This is the floor of a digging shell, on which ballast slides and the load rests.

Datum: the rear edge of the 20 mm thick cutting edge, at its top face. Your part continues that top face without a step. It lies between two side plates, 304 mm apart. Their lower edges run parallel to the top face and 16 mm below it for 199 mm, turn upward by 29° on a 450 mm radius, and go straight for another 87 mm. Leave room under your part for a weld along each side. A stiffening strip, 60 mm wide and 8 mm thick, goes under its free end and may not hang below the sides' edges.

Each shell bears 15 kN of load. Sharp stone passes over it at every bite. 400 a year.

Abrasion by stone chooses the material: wear steel of 450 HB, 8 mm thick, cut to a rectangle 304 mm wide and bent once.

The shape follows the sides. It runs straight for 199 mm, bends by 29° on an inside radius of 434 mm, concentric with the sides' curve, and ends with 83 mm straight. So wide a radius is gentle on hard plate and leaves no corner where wet fines would stick.

At 8 mm the underside stays 8 mm above the sides' edges. That step shelters the welds from the ground and leaves room for the strip. Spread over 304 × 503 mm, 15 kN is 0.098 MPa. Taken as merely supported along both sides, the plate bends with 0.75 × 0.098 × 304² / 8² = 106 MPa, so most of its thickness can wear before strength matters.

The part in FreeCAD (millimetres):

```python
"""Shell back. The origin is at the middle of its front end, on the underside, 8 mm below the brief's datum; X runs to the rear and Z up."""

from math import cos, radians, sin, tan
import FreeCAD as App
import Part
from FreeCAD import Vector


def polar(r, angle, centre):
    return centre + Vector(r * cos(radians(angle)), 0, r * sin(radians(angle)))


SHELL_WIDTH = 320
SIDE_T = 8
BACK_T = 8
SHELL_INSIDE = SHELL_WIDTH - 2 * SIDE_T
EDGE_WIDTH = 200
EDGE_T = 20
SIDE_STEP = 4
BELLY_RUN = 515
BELLY_R = 450
BELLY_TURN = 29
BELLY_TANGENT = BELLY_R * tan(radians(BELLY_TURN / 2))
BACK_R = BELLY_R - (EDGE_T - SIDE_STEP)
BACK_LEGS = (BELLY_RUN - BELLY_TANGENT - EDGE_WIDTH, 83)

start = Vector(0, -SHELL_INSIDE / 2, 0)
centre = start + Vector(BACK_LEGS[0], 0, BACK_R + BACK_T)
right = [polar(BACK_R + BACK_T, -90 + part * BELLY_TURN, centre) for part in (0, 0.5, 1)]
left = [polar(BACK_R, -90 + part * BELLY_TURN, centre) for part in (0, 0.5, 1)]
right_end = polar(BACK_LEGS[1], BELLY_TURN, right[2])
left_end = polar(BACK_T, BELLY_TURN + 90, right_end)
left_start = start + Vector(0, 0, BACK_T)

profile = Part.Wire([
    Part.LineSegment(start, right[0]).toShape(),
    Part.Arc(*right).toShape(),
    Part.LineSegment(right[2], right_end).toShape(),
    Part.LineSegment(right_end, left_end).toShape(),
    Part.LineSegment(left_end, left[2]).toShape(),
    Part.Arc(*left[::-1]).toShape(),
    Part.LineSegment(left[0], left_start).toShape(),
    Part.LineSegment(left_start, start).toShape(),
])
back = Part.Face(profile).extrude(Vector(0, SHELL_INSIDE, 0))

result = back
Part.show(result)
```
